Each wheel of our pipe crawler hangs on its own short axle. Stations are in mm, outward from the vehicle's centre plane.

- 12 to 17: ball bearing, 5 bore; the axle must slide in by hand.
- 17 to 29: driving gear, 11.7 long, with a D-bore of 6 and its flat 2.6 from the centre. It needs an outboard stop at 29.
- 35.3 to 40.3: ball bearing, 6 bore, inner ring 8.2 across. It locates the axle lengthwise.
- 29.4 to 35.3: the surrounding bore is 10.
- 41.7 to 45.7: rubber shaft seal for a 6 shaft.
- 52 to 63.5: blind hub bore of 6, with a 2 mm cross pin at 57.5.
- 68: wheel centre.

The wheel brings 90 N across the axle when the crawler lands from a drop, and up to 0.45 N m of torque. Outside the seal there is water and grit. Quantity: 4,000 a year.

The worst bending is at the outer bearing: 90 N x 30.2 mm = 2.7 N m, or 128 MPa in a 6 mm shaft. Strength is easy; the seal's track is the harder demand, because grit wears it and water rusts it. I therefore choose 420 stainless, turned, hardened and plunge ground. Plunge grinding leaves no spiral that could pump water under the lip.

The diameters follow the order of assembly. The nose is 4.992 mm and the gear's seat 5.98 mm, so both slide. Only the outer bearing's seat, at 6.004 mm, is tight. Between gear and bearing a collar of 7.5 mm stops both, and stays below the inner ring's 8.2 mm.

A flat 2.58 mm from the centre drives the gear, and a 2 mm cross hole takes the hub's pin. The axle runs from station 11.2 to 63, which leaves 0.5 mm at the bottom of the hub's bore.

CAD program (CadQuery, mm):

```python
"""Stub axle."""

import cadquery as cq

HUB_D = 11.5
HUB_PIN_AT = 57.5
BEARING_AT = 35.3
BEARING_W = 5
TAIL_BEARING_BORE = 5
AXLE_D = 6
AXLE_FIT = 0.004
NOSE_PLAY = 0.008
AXLE_PLAY = 0.02
PIN_D = 2
AXLE_FROM, AXLE_STEP, COLLAR_AT, AXLE_END, COLLAR_D, AXLE_FLAT = 11.2, 17.3, 29, 63, 7.5, 2.6  # its flat drives in the gear's D-bore


def pin_hole(station):
    return cq.Workplane("XZ").center(0, station).circle(PIN_D / 2).extrude(HUB_D, both=True)


def axle_profile():
    """Radius and station along the stub axle, from its inner end at 0: the nose, the gear's seat, the collar, the bearing's tight seat, and the track of seal and hub."""
    nose, seat, slide, collar = (TAIL_BEARING_BORE - NOSE_PLAY) / 2, (AXLE_D + AXLE_FIT) / 2, (AXLE_D - AXLE_PLAY) / 2, COLLAR_D / 2
    track = BEARING_AT + BEARING_W
    corners = [(nose - 0.8, AXLE_FROM), (nose, AXLE_FROM + 0.8), (nose, AXLE_STEP), (slide - 0.2, AXLE_STEP), (slide, AXLE_STEP + 0.2), (slide, COLLAR_AT), (collar, COLLAR_AT),
               (collar, BEARING_AT), (seat, BEARING_AT), (seat, track), (slide, track + 0.2), (slide, AXLE_END - 0.5), (slide - 0.5, AXLE_END)]
    return [(r, station - AXLE_FROM) for r, station in corners]


profile = axle_profile()
axle = (
    cq.Workplane("XZ")
    .polyline([(0, 0), *profile, (0, profile[-1][1])])
    .close()
    .revolve(360, (0, 0), (0, 1))
)
flat = (
    cq.Workplane("XY")
    .box(AXLE_D, 2, COLLAR_AT - AXLE_FROM, centered=(True, False, False))
    .translate((0, AXLE_FLAT - AXLE_PLAY, 0))
)

result = axle.cut(flat).cut(pin_hole(HUB_PIN_AT - AXLE_FROM))
```
